Please design the base that carries the two rear spring studs of a busway hanger in a dry shaft. Measure x from the riser's axis, away from the wall, y rearward from that axis, and z up from the floor.

- Two M10 studs at x = ±81, y = 125, held by nuts and 30 mm washers on both sides of a seat whose top is at z = 75. Each pushes down with up to 234 N. On site both may move 44 mm toward the wall.
- Three M12 floor bolts at x = 64, 106 and 148, y = 125, up to 8 mm out along x.
- A wall anchor plate is welded to its end at x = -191.
- The riser's housing passes at y = 97.3.

Stay within x = 220 and y = 170. The floor may bear it at its two ends only. We need 1,500 a year and won't buy a large press tool.

The studs need a stiff shelf at 75 mm, and the floor bolts need a flange below it that a spanner can reach. A C-shaped channel, open to the rear, gives both from one laser-cut blank with two bends. Its back stands at y = 100, 2.7 mm clear of the housing.

The thickness comes from the top flange. A stud's 234 N acts 19 mm from the bend; over the washer's 30 mm that is 99 MPa in 3 mm S235. In 2 mm it would be 222 MPa, almost yield. As a beam between its ends the channel is hardly stressed.

Two 72 × 14 mm slots let the studs move 51 mm toward the wall at the same spacing. Three 33 × 14 mm slots take the floor bolts' error. The flanges are 50 mm deep, so the part ends at y = 150. Zinc plating follows once the anchor plate is welded on.

The part in CadQuery (millimetres):

```python
"""Rear channel. It lies on the floor, or spans from the wall to the slab's edge; both ends are borne.

x and z are as in the brief; y counts from the channel's back, which stands 100 behind the riser's axis.
"""

import cadquery as cq

STEEL, BEND_RADIUS, SLOT_WIDTH = 3, 3, 14
CHANNEL_X, CHANNEL_Y, CHANNEL_LENGTH, CHANNEL_HEIGHT, CHANNEL_FLANGE = -191, 100, 368, 75, 50
STUD_SLOTS_X, STUD_SLOT_LENGTH = (-101, 52), 72
FLOOR_SLOTS, FLOOR_SLOT_X, FLOOR_SLOT_PITCH, FLOOR_SLOT_LENGTH = 3, 106, 42, 33  # for M12 floor bolts
STUD_Y = 125


def folded_section(height, foot, lip):
    """A C of the hanger's sheet: the back upright at y = 0, foot and lip toward +y."""
    bend = BEND_RADIUS + STEEL
    return (
        cq.Workplane("YZ", origin=(CHANNEL_X, 0, 0))
        .moveTo(foot, 0)
        .lineTo(foot, STEEL)
        .lineTo(bend, STEEL)
        .tangentArcPoint((STEEL, bend), relative=False)
        .lineTo(STEEL, height - bend)
        .tangentArcPoint((bend, height - STEEL), relative=False)
        .lineTo(lip, height - STEEL)
        .lineTo(lip, height)
        .lineTo(bend, height)
        .tangentArcPoint((0, height - bend), relative=False)
        .lineTo(0, bend)
        .tangentArcPoint((bend, 0), relative=False)
        .close()
    )


channel = folded_section(CHANNEL_HEIGHT, CHANNEL_FLANGE, CHANNEL_FLANGE).extrude(CHANNEL_LENGTH)

stud_slots = (
    cq.Workplane("XY", origin=(0, 0, CHANNEL_HEIGHT))
    .pushPoints([(x, STUD_Y - CHANNEL_Y) for x in STUD_SLOTS_X])
    .slot2D(STUD_SLOT_LENGTH, SLOT_WIDTH)
    .extrude(-STEEL)
)

floor_slots = (
    cq.Workplane("XY", origin=(FLOOR_SLOT_X, STUD_Y - CHANNEL_Y, 0))
    .rarray(FLOOR_SLOT_PITCH, 1, FLOOR_SLOTS, 1)
    .slot2D(FLOOR_SLOT_LENGTH, SLOT_WIDTH)
    .extrude(STEEL)
)

result = channel.cut(stud_slots).cut(floor_slots)
```
